A projector lamp's open-topped housing needs a lid that also aligns the lamp with the optical engine, through two 3.6 mm holes at x ±18.7, y 26.6 that accept a feature up to z 36.8 (x and z from the beam, y back from the front face). The lid sits on two bosses at x ±31, y 26, z 31.8, which have 2.6 mm pilot holes for 3 mm screws and 5.1 mm sockets 1.6 mm deep, one of them lengthened 0.4 mm sideways; the housing's front edge is at z 23.2 and climbs at 10 degrees from y 10.5. Below it are a 43 mm window at y 2 to 7, a glass rim whose top is at z 25.5 between y 33.5 and 39, and two upright spring strips between that rim and stops at y 40, which must not climb out; their upper ends turn forward beside the rim, at x ±28.3, to y 36.5 and z 26.4. Two thin vent screens stand along the side walls, at x ±25.5 by y 19 and up to z 19.2, and must not lean inward; the lid runs at about 120 °C, and no burst fragment over 2 mm may pass.

The lid is moulded in PPS with 40% glass, which bears about 200 °C. Everything lies along the pull, so a two-plate mould does.

Two 3.4 mm locating pins rise from a well, so they stand 7.5 mm proud of its floor but only 3 mm above the roof. Coned tips lead them in. Spigots of 5.0 mm round the screw holes fit the 5.1 mm sockets, so the sockets set the pins' position and the screws only clamp.

Underneath, a lip covers the front seam against fragments. A baffle stops 0.4 mm above the glass rim, so the lid never presses on glass. Short ribs end just above the spring strips and trap them, and an arc closes the window's cradle with 0.3 mm of play. The roof is 2 mm thick and the ribs 1.6 mm.

The part in CadQuery (millimetres):

```python
"""Cover."""

from math import radians, tan

import cadquery as cq

WALL, RIB, INSIDE_R, PLAY, LEAD_IN = 2, 1.6, 0.5, 0.2, 0.6
DRAFT, RIB_DRAFT = 0.6, 1  # degrees
AXIS = 47.2  # height of the beam
BOX_X = 27.5
BOX_TOP = 70.4
BOX_R = 1.2
APERTURE = 40
RAMP_Y, RAMP_END, RAMP_ANGLE = 10.5, 21.5, 10
ROOM_X, ROOM_Y = 25.2, 2.3
SIDE_X = 32.5
SIDE_TOP = 75.2
BOSS = (31, 26)
BOSS_R = 4.1
BOSS_TOP = 79
SPIGOT_D = 5
SPIGOT_H = 1.4
PLATE_TOP = 11.2
CLEAR_HOLE = 3.4
SEAT_X = 23
SEAT_Y = 33.5
SEAT_TOP = 26.5
STOP_GAP = 0.5
SEAM, COVER_T, RISER_Y, CHEEK_X, HOOD_Y = 0.6, 2.7, 29.5, 26, (32.2, 46.3)
SKIRT_LOW, SKIRT_R = 75.5, 0.8
COVER_LOW, COVER_TOP = BOX_TOP + SEAM, BOSS_TOP + WALL
GATE_STUB = (6, 0.3, 1.3)
DOWEL, DOWEL_D, DOWEL_TOP, DOWEL_TIP, DOWEL_CONE = (18.7, 26.6), 3.4, 84, 1.2, 35
LIP_W, LIP_LOW, KEEPER, KEEPER_L, KEEPER_LOW = 1.2, 69.3, (24.3, 19), 4, 63.5
LENS_D = 43
CRADLE_X, CRADLE_Y, REST_X = 14, 7.4, 12
RIM = 51
RIM_T = 5.5
CLIP_T = 0.5
CLIP_W = 7
NOSE_W = 3.5


def slope(run, angle=DRAFT):
    return run * tan(radians(angle))


RIM_BACK = SEAT_Y + RIM_T
STOP_Y = RIM_BACK + CLIP_T + STOP_GAP


def both_sides(points):
    return [*points, *((-x, y) for x, y in reversed(points))]


def across(y, z=AXIS):
    """The plane that faces the rear at y, with its origin on the beam."""
    return cq.Plane(origin=(0, y, z), xDir=(1, 0, 0), normal=(0, 1, 0))


def ramp(y):
    return slope(y - RAMP_Y, RAMP_ANGLE)


def hang(x, y, width, depth, top, low):
    """A rib centred on x, y that hangs from top to low and narrows on all four sides."""
    narrowing = 2 * slope(top - low, RIB_DRAFT)
    return (
        cq.Workplane("XY", origin=(x, y, top))
        .rect(width, depth)
        .workplane(offset=low - top)
        .rect(width - narrowing, depth - narrowing)
        .loft(ruled=True)
    )


def flare(points, half):
    """A side profile, given its half width at the roof's underside and drafted to widen upwards."""
    low, high = (half + slope(z - BOSS_TOP, RIB_DRAFT) for z in (COVER_LOW, DOWEL_TOP))
    sides = (
        cq.Workplane("XZ")
        .polyline(both_sides([(low, COVER_LOW), (high, DOWEL_TOP)]))
        .close()
        .extrude(-HOOD_Y[1])
    )
    return cq.Workplane("YZ").polyline(points).close().extrude(half + WALL, both=True).intersect(sides)


def make_cradle(root, reach, front, play):
    """A lip behind the window and two rests at its edge; root and reach are measured from the beam."""
    top, low = AXIS + root, AXIS + reach
    depth = CRADLE_Y + RIB - front
    cradle = hang(0, CRADLE_Y + WALL / 2, 2 * CRADLE_X, WALL, top, low)
    for x in (-REST_X, REST_X):
        cradle = cradle.union(hang(x, front + depth / 2, RIB, depth, top, low))
    for y, length, d in ((0, CRADLE_Y, LENS_D + play), (CRADLE_Y, 2 * WALL, APERTURE)):
        cradle = cradle.cut(cq.Workplane(across(y)).circle(d / 2).extrude(length))
    return cradle


def deck(y, lift=0):
    return y, COVER_LOW + ramp(y) + lift


# Low deck over the front box, with the stub of its gate
cover = (
    cq.Workplane("YZ")
    .polyline([
        (0, COVER_LOW),
        deck(RAMP_Y),
        deck(RAMP_END),
        deck(RAMP_END, COVER_T),
        deck(RAMP_Y, COVER_T),
        (0, COVER_LOW + COVER_T),
    ])
    .close()
    .extrude(BOX_X, both=True)
    .edges("|Z")
    .edges("<Y")
    .fillet(BOX_R)
)
stub = cq.Workplane(
    "XY", origin=(0, -GATE_STUB[1] / 2, COVER_LOW + COVER_T - GATE_STUB[2] / 2)
).box(*GATE_STUB)
cover = cover.union(stub)

# Cheeks and riser
rear = RISER_Y + WALL
saddle = flare(
    [
        deck(RAMP_END),
        deck(rear),
        (rear + PLAY, COVER_TOP),
        (BOSS[1] - BOSS_R, COVER_TOP),
        deck(RAMP_END, COVER_T),
    ],
    CHEEK_X,
)
cover = cover.union(saddle)

# Roof with its two ears, and the skirts beside the reflector's rim
ears = (
    cq.Workplane("XY", origin=(0, BOSS[1], BOSS_TOP))
    .slot2D(2 * BOSS[0] + 2 * BOSS_R, 2 * BOSS_R)
    .extrude(WALL)
)
roof = (
    cq.Workplane("XY", origin=(0, (BOSS[1] + HOOD_Y[1]) / 2, BOSS_TOP))
    .rect(2 * SIDE_X, HOOD_Y[1] - BOSS[1])
    .extrude(WALL)
)
cover = cover.union(roof.union(ears))

# Spigots round the screw holes set the cover, and so the locating pins, to the seat
spigots = (
    cq.Workplane("XY", origin=(0, 0, BOSS_TOP - SPIGOT_H))
    .pushPoints(both_sides([BOSS]))
    .circle(SPIGOT_D / 2)
    .extrude(SPIGOT_H)
    .faces("<Z")
    .chamfer(LEAD_IN / 2)
)
holes = (
    cq.Workplane("XY", origin=(0, 0, BOSS_TOP - WALL))
    .pushPoints(both_sides([BOSS]))
    .circle(CLEAR_HOLE / 2)
    .extrude(3 * WALL)
)
cover = cover.union(spigots).cut(holes)

skirt = (
    hang(SIDE_X - WALL / 2, sum(HOOD_Y) / 2, WALL, HOOD_Y[1] - HOOD_Y[0], BOSS_TOP, SKIRT_LOW)
    .faces("<Z")
    .edges(">Y")
    .fillet(SKIRT_R)
)
cover = cover.union(skirt).union(skirt.mirror("YZ"))

# The well, and the two locating pins in it
well = flare(
    [
        deck(RAMP_Y, COVER_T),
        deck(RISER_Y, COVER_T),
        (RISER_Y + PLAY, DOWEL_TOP),
        (RAMP_Y, DOWEL_TOP),
    ],
    CHEEK_X - WALL,
)
cover = cover.cut(well)

pin_r = DOWEL_D / 2 + slope(DOWEL_TOP - SIDE_TOP) / 2
neck_r = pin_r - slope(DOWEL_TOP - DOWEL_TIP - SIDE_TOP)
tip_r = neck_r - slope(DOWEL_TIP, DOWEL_CONE)
pin = (
    cq.Workplane("XZ", origin=(DOWEL[0], DOWEL[1], 0))
    .polyline([
        (0, SIDE_TOP),
        (pin_r, SIDE_TOP),
        (neck_r, DOWEL_TOP - DOWEL_TIP),
        (tip_r, DOWEL_TOP),
        (0, DOWEL_TOP),
    ])
    .close()
    .revolve(360, (0, 0, 0), (0, 1, 0))
)
cover = cover.union(pin).union(pin.mirror("YZ"))
cover = (
    cover.edges()
    .filter(lambda e: e.geomType() == "ELLIPSE" and abs(e.Center().y - DOWEL[1]) < 1)
    .fillet(INSIDE_R)
)

# Underneath: a lip that shuts the seam, screen keepers, and a baffle over the rim with ribs that trap the clips
root = COVER_LOW + COVER_T - PLAY
half = ROOM_X + slope(root - PLATE_TOP) - PLAY
depth = RAMP_END - ROOM_Y + slope(root - PLATE_TOP) - 2 * PLAY


def lip_outline(inset):
    """The lip's three sides, open to the rear, with every edge moved in by inset."""
    back = RAMP_END - PLAY - inset
    front = RAMP_END - PLAY - depth
    return both_sides([
        (half - LIP_W + inset, front + LIP_W - inset),
        (half - LIP_W + inset, back),
        (half - inset, back),
        (half - inset, front + inset),
    ])


lip = (
    cq.Workplane("XY", origin=(0, 0, root))
    .polyline(lip_outline(0))
    .close()
    .workplane(offset=LIP_LOW - root)
    .polyline(lip_outline(slope(root - LIP_LOW)))
    .close()
    .loft(ruled=True)
)
cover = cover.union(lip)

keeper = (
    hang(*KEEPER, RIB, KEEPER_L, root, KEEPER_LOW)
    .faces("<Z")
    .edges(">X")
    .chamfer(LEAD_IN)
)
cover = cover.union(keeper).union(keeper.mirror("YZ"))

baffle_low = AXIS + RIM / 2 + 2 * PLAY
baffle = hang(0, RIM_BACK - PLAY - RIB / 2, 2 * SEAT_X, RIB, BOSS_TOP, baffle_low)
# its ends step back to the stops, and shut the slots above the clips' arms
end_in, end_out = SEAT_X - RIB, SIDE_X - WALL + PLAY
baffle_end = hang((end_in + end_out) / 2, STOP_Y - RIB / 2, end_out - end_in, RIB, BOSS_TOP, baffle_low)
cover = cover.union(baffle.union(baffle_end).union(baffle_end.mirror("YZ")))

clip_rib = hang(
    SEAT_X + CLIP_W - NOSE_W / 2, RIM_BACK - WALL, RIB, 2 * WALL, BOSS_TOP, AXIS + SEAT_TOP + 2 * PLAY
)
cover = cover.union(clip_rib).union(clip_rib.mirror("YZ"))

cover = cover.union(make_cradle(root - AXIS, CRADLE_X, ROOM_Y, 3 * PLAY))

result = cover
```
